A small steel yoke that carries a tension spring on each of its two cheeks swings 44° either way on a 3 mm pin at every pick, and this bush keeps metal off metal there, without grease. Along the pin from the rod's axis, the rod's surface lies at 4 mm and the yoke's 1 mm cheek from 5.2 to 6.2 mm, with a 5.3 mm eye; the pin ends at 8 mm, and nothing else holds the bush in place. Each spring pulls on its cheek's bush with 40 N, or 68 N during fitting, and 2,400 bushes are needed a year.

The bush swings dry millions of times under a small load, which suits acetal. At 2,400 a year of so simple a shape, a small two-plate mould is worth having.

Its sleeve is 5 mm outside and 3.2 mm inside, free on both the pin and the eye. On the 1 mm cheek, 40 N gives 40/(5 × 1) = 8 MPa.

A 7 mm flange, 0.9 mm thick, lies in the 1.2 mm between rod and cheek. It can't pass through the eye, so the bush needs no clip, and it keeps the cheek from rubbing on the rod. The whole bush is 3.2 mm long and reaches 1 mm beyond the cheek. The sleeve's wall is 0.9 mm too, so the moulding cools evenly. A small chamfer leads it into the eye.

The model, in FreeCAD:

```python
"""Spring bush. The yoke swings on it. Its flange, on top, is shut in between the rod and the yoke's cheek. z runs along the pin from the sleeve's tip toward the rod, whose axis lies at z = 7.2."""

import FreeCAD as App
import Part
from FreeCAD import Vector

LEAD_IN = 0.4                               # off the sleeve's diameter at its tip, for a 0.2 mm chamfer
ANCHOR_D = 3
BUSH_D, BUSH_L, BUSH_FLANGE_D, BUSH_FLANGE_T, BUSH_PLAY = 5, 3.2, 7, 0.9, 0.2


def section(*points):
    """Half the section of a round piece about z, from (diameter, z) corners."""
    corners = [Vector(d / 2, 0, z) for d, z in points]
    return Part.Face(Part.makePolygon(corners + corners[:1]))


bore, under = ANCHOR_D + BUSH_PLAY, BUSH_L - BUSH_FLANGE_T
bush = section((bore, 0), (BUSH_D - LEAD_IN, 0), (BUSH_D, LEAD_IN / 2), (BUSH_D, under), (BUSH_FLANGE_D, under), (BUSH_FLANGE_D, BUSH_L), (bore, BUSH_L)).revolve(Vector(0, 0, 0), Vector(0, 0, 1), 360)

result = bush
Part.show(result)
```
